A floor robot's left wheel swings on an arm that is fitted from below; this part closes the well under the arm's pivot. Datum: robot's centre on the floor, x left, y rearward, z up, in mm.
- Pivot axis along x at y −51.1, z 32. The chassis holds the upper halves of both bearings; provide the lower halves, for a 28.1 sleeve at x 100 to 103 and a 6.0 trunnion at x 133.3 to 136.
- Lifted, the robot hangs about 2 N of wheel and arm on them. Set down hard, it can press the trunnion down with 40 N.
- Chassis bosses with 2.0 pilot holes, for 2.6 × 8 thread-forming screws with heads 4.9 across and 2.2 high: (77.6, −61.2) and (91.4, −26.5), faces at z 14.4; (138.6, −56.6), face at z 24.4.
- Continue the underside: flat at z 10 to radius 135, a cone to z 20 at radius 146.5, a level rim beyond, and a 38° dish round (100, −90), which meets the flat at radius 33.2 from there and is rounded by 20 into its roof at z 20.4.
- Leave open the tyre's slot, behind y −35 from x 97 and behind y −44 from x 117, and a 25 × 9 sensor window at radius 150, 76° from the nose.
- The chassis recess for the cover runs from x 70.5 out to the rim's edge at radius 154, and from y −67.8 to −21.4; its inboard corners are rounded by 7.3 in front and 10.3 behind. A collar 1.1 thick stands in it round the sensor window.
- 100,000 a year.

The cover has to be a piece of the underside and half of two bearings at once. I mould it in ABS, as a skin 2.2 mm thick on the flat that follows flat, cone, rim and dish, so nothing catches on a threshold.

Two ribs rise from it to the pivot. The inner one is 2.2 mm thick at its top and hollowed to 28.35 mm, which leaves the sleeve about 0.3 mm of play. The outer one is 1.5 mm thick and cups the trunnion at 6.25 mm. Its cup ends 1.9 mm under the axis, where it is 5.0 mm wide. Thin ribs do: even a hard landing's 40 N on the trunnion gives 40 / (5.0 × 1.5) = 5.3 MPa. The inner rib's root has a 0.6 mm radius.

Three cups, 8.6 mm across, reach up to the bosses. Each has a 2 mm floor under the screw head, whose seat lies 2.4 mm deep, so the head stays just inside the underside. The edge stays 1.4 mm clear of the sensor's window.

The model, in CadQuery:

```python
"""Left wheel cover."""

from math import cos, radians, sin, tan
import cadquery as cq


def step(point, length, angle):
    return point[0] + length * cos(radians(angle)), point[1] + length * sin(radians(angle))


WALL = 2.0
DRAFT, TALL = 1.0, 0.6  # degrees on short and on tall faces
RIB_COVE = 0.6
CLEAR = 2.9
SPOT = 5.4
BELLY = 10
RIM_Z = 20
SKIRT_Z = 29.5
FLAT_R, CONE_R = 135, 157.5
RIM_R = 154
BRUSH = (100, -90)
DISH_Z = 20.4
DISH_FLAT = 13
DISH_BEND = 20
DISH_A = 38
CUP_TOP, CUP_D = 4.4, 8.6  # screw cups: height above the underside, diameter
CLIFF_R = 150.2
CLIFF_A = 76
CLIFF = (25, 9)
AXLE_Y = 4
TYRE_D = 68
TRAIN = [(0.5, 13, 27, 12), (0.5, 12, 37, 4), (0.6, 12, 41, 0), (0.8, 12, 31, -3)]  # module, pinion, wheel, slope of the stage
SHAFTS = [(0, 0)]
for _module, _small, _large, _slope in TRAIN:
    SHAFTS.append(step(SHAFTS[-1], _module * (_small + _large) / 2, _slope))
PIVOT = (AXLE_Y - SHAFTS[4][0], TYRE_D / 2 - SHAFTS[4][1])  # y, z
SLEEVE_D = 28.4
SADDLE_X = (100, 103)
TRUNNION_D = 6
WELL_X, WELL_Y = (82, 97, 116.7, 121.5, 137.8), (-66.7, -44.2, -35.1, 25, 41.8)
COVER_X, COVER_Y, COVER_SCREWS = 70.8, (-67.5, -21.7), [(77.6, -61.2), (91.4, -26.5), (138.6, -56.6)]
HIGH = 60  # height of the plan's prism


def dish():
    def bend(angle):
        return DISH_FLAT + DISH_BEND * sin(radians(angle)), DISH_Z - DISH_BEND * (1 - cos(radians(angle)))

    end = bend(DISH_A)
    return (
        cq.Workplane("XZ", origin=(*BRUSH, 0))
        .moveTo(0, BELLY - 1)
        .lineTo(0, DISH_Z)
        .lineTo(DISH_FLAT, DISH_Z)
        .threePointArc(bend(DISH_A / 2), end)
        .lineTo(end[0] + (end[1] - BELLY + 1) / tan(radians(DISH_A)), BELLY - 1)
        .close()
        .revolve(360, (0, 0, 0), (0, 1, 0))
    )


def belly(lift):
    """All that lies above the underside, raised by lift: flat belly, cone, front rim and the brush dish."""
    rim = FLAT_R + (RIM_Z - BELLY) * (CONE_R - FLAT_R) / (SKIRT_Z - BELLY)
    return (
        cq.Workplane("XZ")
        .polyline([(0, BELLY), (FLAT_R, BELLY), (rim, RIM_Z), (260, RIM_Z), (260, 120), (0, 120)])
        .close()
        .revolve(360, (0, 0, 0), (0, 1, 0))
        .cut(dish())
        .translate((0, 0, lift))
    )


def cliff_plan(by=0):
    return (
        cq.Workplane("XY")
        .moveTo(0, -CLIFF_R)
        .slot2D(CLIFF[0] + 2 * by, CLIFF[1] + 2 * by)
        .extrude(HIGH)
        .rotate((0, 0, 0), (0, 0, 1), CLIFF_A)
    )


def cover_plan():
    corners = [
        (COVER_X, COVER_Y[0], 7),
        (160, COVER_Y[0], 0),
        (160, WELL_Y[1], 0),
        (WELL_X[2], WELL_Y[1], 0),
        (WELL_X[2], WELL_Y[2], 2),
        (WELL_X[1], WELL_Y[2], 2),
        (WELL_X[1], COVER_Y[1], 0),
        (COVER_X, COVER_Y[1], 10),
    ]
    body = cq.Workplane("XY").polyline([(x, y) for x, y, r in corners]).close().extrude(HIGH)
    for x, y, r in corners:
        if r:
            body = body.edges(cq.selectors.NearestToPointSelector((x, y, HIGH / 2))).fillet(r)
    return body


def discs(d, points, z0, z1, taper=0):
    return cq.Workplane("XY", origin=(0, 0, z0)).pushPoints(points).circle(d / 2).extrude(z1 - z0, taper=taper)


def screw_cups(body, points, level):
    """Cups that sink the screw heads in a cover whose outside lies at that level."""
    return (
        body.union(discs(CUP_D, points, level + 1, level + CUP_TOP, DRAFT))
        .cut(discs(SPOT, points, level - 1, level + CUP_TOP - WALL))
        .cut(discs(CLEAR, points, level, level + CUP_TOP + 1))
    )


def rib(x0, x1, y0, y1, top, taper):
    """A rib that stands on the belly's level and has the given size at its top."""
    height = top - BELLY
    spread = 2 * height * tan(radians(taper))
    return (
        cq.Workplane("XY", origin=((x0 + x1) / 2, (y0 + y1) / 2, BELLY))
        .rect(x1 - x0 + spread, y1 - y0 + spread)
        .extrude(height, taper=taper)
    )


def bore(d, x0, x1):
    return cq.Workplane("YZ", origin=(x0, 0, 0)).center(*PIVOT).circle(d / 2).extrude(x1 - x0)


plan = cover_plan().intersect(cq.Workplane("XY").circle(RIM_R).extrude(HIGH)).cut(cliff_plan(1.4))
cover = plan.intersect(belly(0)).cut(belly(2.2))
cover = screw_cups(cover, COVER_SCREWS[:2], BELLY)
cover = screw_cups(cover, COVER_SCREWS[2:], RIM_Z)
cover = cover.cut(belly(CUP_TOP))

# lower halves of the arm's two bearings
saddle = (
    rib(SADDLE_X[0] + 0.4, SADDLE_X[1] - 0.4, WELL_Y[0] + 0.9, WELL_Y[2] - 1.6, PIVOT[1] - 8, DRAFT)
    .intersect(belly(1))
    .cut(bore(SLEEVE_D - 0.05, 95, 110))
)
trunnion = (
    rib(134.2, 135.7, PIVOT[0] - 2.9, PIVOT[0] + 2.9, PIVOT[1] - 1.9, TALL)
    .intersect(belly(1))
    .cut(bore(TRUNNION_D + 0.25, 130, 140))
)
cover = cover.union(saddle).union(trunnion).intersect(plan)

# cove round the foot of the saddle
foot = cq.selectors.BoxSelector(
    (SADDLE_X[0], COVER_Y[0], BELLY + 1), (SADDLE_X[1], WELL_Y[2], PIVOT[1] - 10), boundingbox=True
)
result = cover.edges(foot).fillet(RIB_COVE)
```
